- Sliding arm that sets the width of a wheelchair drive and carries the clamp for one of the chair's back tubes.
- Datum: the arm's inner end; x runs outward.
- Guide: a 20.4 mm square bore, of which a 2 mm steel strip takes part of the depth. Four M6 screws press that strip on the arm's back with up to 2.3 kN each.
- Fully out, the bore's mouth is at x = 47. Travel is 80 mm.
- Outward stop: a 4 × 20 mm pin at x = 6, which meets the strip's end.
- Clamp: an aluminium casting on the outer end, at x = 134. It must stand square to the crossbar's middle line, from which the arm rises 6.5°.
- At the tube, 23 mm beyond that end: 280 N vertical, 170 N fore and aft, 76 N m of twist.
- Outdoors; 1,200 a year.

Twist is the main load, and flats carry it where a round arm would rely on friction. The bore and strip leave room for a bar 18 mm deep and 20 mm high.

It stays solid. A thin-walled tube could bear the twist, but the screws would dent it through the strip, and the solid bar weighs only about 130 g. The twist gives 55 MPa of shear. At the bore's mouth the tube's forces act 110 mm away and add 26 and 17 MPa of bending. Together that makes about 105 MPa, well under half of what 6061-T6 bears once the arm has been heat-treated after welding to the clamp.

So it is flat bar, sawn to length. The outer end is cut 6.5° off square, which stands the clamp upright without a wedge. One crosswise hole of 3.98 mm holds the stop pin by a press fit. The pin is longer than the bar is deep, so its end sticks out at the back to meet the strip.

The part in FreeCAD (millimetres):

```python
"""Arm. Its inner end, the brief's datum, lies at x = 86 here; z runs up, and y to the back on the right arm but to the front on the left."""

import FreeCAD as App
import Part
from FreeCAD import Vector

ARM_RISE = 6.5
ARM = 20
ARM_DEPTH = 18
ARM_FROM = 86
ARM_TO = 220
ARM_PIN_AT = 92
ARM_PIN = (4, 20)
TIGHT = 0.02  # dowel pins are pressed into holes reamed so much under size

ARM_END = App.Placement(Vector(ARM_TO, 0, 0), App.Rotation(Vector(0, 1, 0), 90 + ARM_RISE))

arm = Part.makeBox(ARM_TO - ARM_FROM + 5, ARM_DEPTH, ARM, Vector(ARM_FROM, -ARM_DEPTH / 2, -ARM / 2))
arm = arm.makeFillet(0.5, [e for e in arm.Edges if e.BoundBox.XLength > 1])

beyond = Part.makeBox(3 * ARM, 3 * ARM, ARM, Vector(-1.5 * ARM, -1.5 * ARM, 0))
arm = arm.cut(beyond.transformed(ARM_END.toMatrix()))  # the jaw stands upright on it

pin_hole = Part.makeCylinder(
    (ARM_PIN[0] - TIGHT) / 2, ARM_DEPTH + 2, Vector(ARM_PIN_AT, ARM_DEPTH / 2 + 1, 0), Vector(0, -1, 0)
)
arm = arm.cut(pin_hole)

result = arm
Part.show(result)
```
